A 230 V magnet coil of 4,400 turns of 0.315 mm wire needs a former that also insulates it. The datum is the shoulder of an iron hub, 36 mm across, on which the former's rear end rests; a spigot 29.8 mm across and 8 mm long enters its bore. The front end must lie 38 mm ahead of that shoulder, against a rubber ring. A 24 mm armature moves inside the bore and needs 3 mm of air all round. The housing is 77 mm wide at its narrowest. Three solder terminals with knurled pins, 2 mm across and 3.5 mm long, stand on the rear end; a diode joins the live one to the second, and both wire ends must get out, to the second and the third. The coil gives off 8 W and is later potted in epoxy. We build 600 a year.

Thin flanges, terminal seats and wire slots in one insulating piece call for moulding, even at 600 a year. Glass-filled nylon of a flame-retardant grade stays stiff under the winding's pressure and its heat.

The 30 mm bore fits the spigot and gives the armature its air. With a wall of 2 mm at the rear, which the bore's draft thins to 1.6 mm at the front, the tube is 34 mm across. The 70 mm flanges leave a space 34 mm long, and wire up to 66 mm across fills 34 × 16 mm. The copper takes 343 of those 544 mm², or 63%, which is feasible with neat winding.

The flanges thin out by 0.4 mm toward the rim, so that the two slides forming the winding space release. Three bosses 3 mm high hold the terminals in blind 1.9 mm holes, so no pin reaches the wire. Two slots, open to the rim, let the ends out: one at the tube for the start, one near the last layer for the finish.

The part in build123d (millimetres):

```python
"""Bobbin. z = 0 is the front end, on the rubber ring; the hub's shoulder is at z = 38."""

from build123d import *

DRAFT = 1
EDGE_BREAK = 0.5
COIL_L = 38
BOBBIN_BORE, BOBBIN_WALL, BOBBIN_D, BOBBIN_R, FLANGE_DRAFT, BORE_DRAFT = 30, 2, 70, 1, 0.4, 0.4
TERMINALS = ((-17, 26), (0, 26), (15, -26))  # live, diode to coil, neutral
TERMINAL_BOSS = 3
TERMINAL_BOSS_D = 5
TERMINAL_PIN_L = 4
TERMINAL_HOLE = 1.9  # 0.1 under the 2 mm pins, whose knurl bites 0.2 more
LEAD_SLOTS = ((45, 17), (-25, 30))  # angle and inner radius: the start comes in at the tube, and the finish leaves from the last layer
LEAD_SLOT_W = 3
HANGING = (Align.CENTER, Align.CENTER, Align.MAX)


def near(shapes, *points):
    """The vertices or edges whose middles lie nearest to the points."""
    return [min(shapes, key=lambda s: (s.center() - Vector(p)).length) for p in points]


def rounded(*corners):
    """An outline through corners (x, y) or (x, y, radius)."""
    with BuildSketch(mode=Mode.PRIVATE) as outline:
        with BuildLine():
            Polyline([c[:2] for c in corners], close=True)
        make_face()
        for corner in corners:
            if len(corner) == 3:
                fillet(near(outline.vertices(), corner[:2]), corner[2])
    return outline.sketch


def turned(*corners):
    """A half section (radius, z) to revolve."""
    return Plane.XZ * rounded(*corners)


def spool():
    """Tube and flanges of the bobbin."""
    bore, tube, rim = BOBBIN_BORE / 2, BOBBIN_BORE / 2 + BOBBIN_WALL, BOBBIN_D / 2
    with BuildPart(mode=Mode.PRIVATE) as plain:
        revolve(turned(
            (bore + BORE_DRAFT, 0), (rim, 0), (rim, BOBBIN_WALL - FLANGE_DRAFT), (tube, BOBBIN_WALL, BOBBIN_R), (tube, COIL_L - BOBBIN_WALL, BOBBIN_R),
            (rim, COIL_L - BOBBIN_WALL + FLANGE_DRAFT), (rim, COIL_L), (bore, COIL_L)), Axis.Z)
    return plain.part


with BuildPart() as bobbin:
    add(spool())
    with Locations(*[(x, y, COIL_L + TERMINAL_BOSS) for x, y in TERMINALS]):
        Cone(TERMINAL_BOSS_D / 2 + 0.1, TERMINAL_BOSS_D / 2, TERMINAL_BOSS, align=HANGING)
        fillet(near(bobbin.edges().filter_by_position(Axis.Z, COIL_L - 0.1, COIL_L + 0.1), *[(x, y, COIL_L) for x, y in TERMINALS]), BOBBIN_R)
        Cylinder(TERMINAL_HOLE / 2, TERMINAL_PIN_L, align=HANGING, mode=Mode.SUBTRACT)
        fillet(bobbin.edges(Select.LAST).filter_by(GeomType.CIRCLE).group_by(Axis.Z)[0], EDGE_BREAK)
    # Slots for the ends of the wire, open to the rim
    with BuildSketch(Plane.XY.offset(COIL_L)):
        for angle, radius in LEAD_SLOTS:
            with PolarLocations(radius + BOBBIN_D / 4, 1, angle):
                SlotOverall(BOBBIN_D / 2, LEAD_SLOT_W)
    extrude(amount=-BOBBIN_WALL - BOBBIN_R, taper=DRAFT, mode=Mode.SUBTRACT)

result = bobbin.part
```
